Job: carry the two driven wheels of a toy car's turret, and the crown gear that turns them. All positions are from the turret's middle, plus to the right.

The axle runs in plastic walls from 7.1 to 8.2 mm on each side. It is laid in from below, while the turret is open. The right bearing is round and carries the nose; the left is a slot that lets its wheel rise.

The crown gear is pressed on from the right and must stop with its hub's left end, 3.6 mm across, at −6.15. Its right end at +6.95 is one thrust face. Its bore grips the axle only from +0.5 to there, and is wider further left. The axle must provide the other thrust face, with 0.15 mm of float to the left wall. Wheel hubs are pressed on from 8.7 to 14.7 on each side, flush with the axle's ends.

A hand that presses on the car and shoves it can bend the axle with 170 N mm at its right bearing. Gear and hubs must not slip at 144 N mm. Bores follow your diameter. Annual quantity 30,000.

The hand's 170 N mm at the right bearing gives 216 MPa in a 2 mm wire. The wheel's 144 N mm of torque passes there too and adds 92 MPa of shear. Together they make 268 MPa, which drawn C10C steel carries, as it yields at about 300 MPa.

Flush hubs set the length at 29.4 mm. One collar does both jobs on the left: it stops the crown gear at −6.15 and ends at −6.95, so its outer face is the thrust face, 0.15 mm from the wall. It is 0.8 mm thick and 3.6 mm across, the same as the gear's hub.

Cold heading upsets that collar from the wire, so there is no ring to press on and nothing that can creep. Turning the axle from 3.6 mm bar would cut most of the steel away.

The seats of the gear and both hubs have knurls for grip, while the wire stays smooth in the bearings. Plain seats in bores of 1.95 mm would leave a press of only 0.05 mm, too little to rely on for 144 N mm once the plastic creeps. The knurls are 2.15 mm over the crests: from +1 to +6.5 for the gear, and from 9 to 14.4 on each side for the hubs. Each has 20 ridges, 0.075 mm high. Over a hub's 5.4 mm their flanks add up to 8.1 mm², 1.04 mm from the axis, so 144 N mm presses on them with 17 MPa. The hubs' polypropylene yields at about 30 MPa, and the gear's acetal at about 60. The ridges run straight along the axle and in line, because the gear slides over the right hub's knurl on its way, and crossed ridges would ream its bore. The ends have 0.3 mm chamfers.

The part in CadQuery (millimetres):

```python
"""Drive axle, standing on its left end: z = 0 lies 14.7 mm left of the turret's middle, and +z points right."""

import cadquery as cq

LEAD_IN = 0.3
WIRE = 2
AXLE_FLOAT = 0.15
THRUST_D, THRUST_T = 3.6, 0.8  # the drive axle's collar: the crown gear's stop, and the left thrust face
DRIVE_AXLE_L = 29.4
BOX_X = 16.4
BOX_WALL = 1.1
THRUST_X = BOX_X / 2 - BOX_WALL - AXLE_FLOAT
KNURL_D, RIDGES = 2.15, 20  # over the crests, in bores of 1.95
KNURLS = [(-14.4, -9), (1, 6.5), (9, 14.4)]  # left hub, crown gear and right hub, from the turret's middle

COLLAR_Z = DRIVE_AXLE_L / 2 - THRUST_X

shaft = cq.Workplane("XY").circle(WIRE / 2).extrude(DRIVE_AXLE_L).edges("%CIRCLE").chamfer(LEAD_IN)
collar = cq.Workplane("XY").workplane(offset=COLLAR_Z).circle(THRUST_D / 2).extrude(THRUST_T)
shaft = shaft.union(collar)

# Straight ridges, in line from knurl to knurl, so that the gear can slide over the right hub's
crest = KNURL_D / 2
ridges = (
    cq.Sketch()
    .parray(0, 180 / RIDGES, 360, RIDGES)
    .polygon([(crest - 0.12, -0.12), (crest, 0), (crest - 0.12, 0.12), (crest - 0.12, -0.12)])
)
for start, end in KNURLS:
    knurl = (
        cq.Workplane("XY")
        .workplane(offset=DRIVE_AXLE_L / 2 + start)
        .placeSketch(ridges)
        .extrude(end - start)
    )
    shaft = shaft.union(knurl)

result = shaft
```
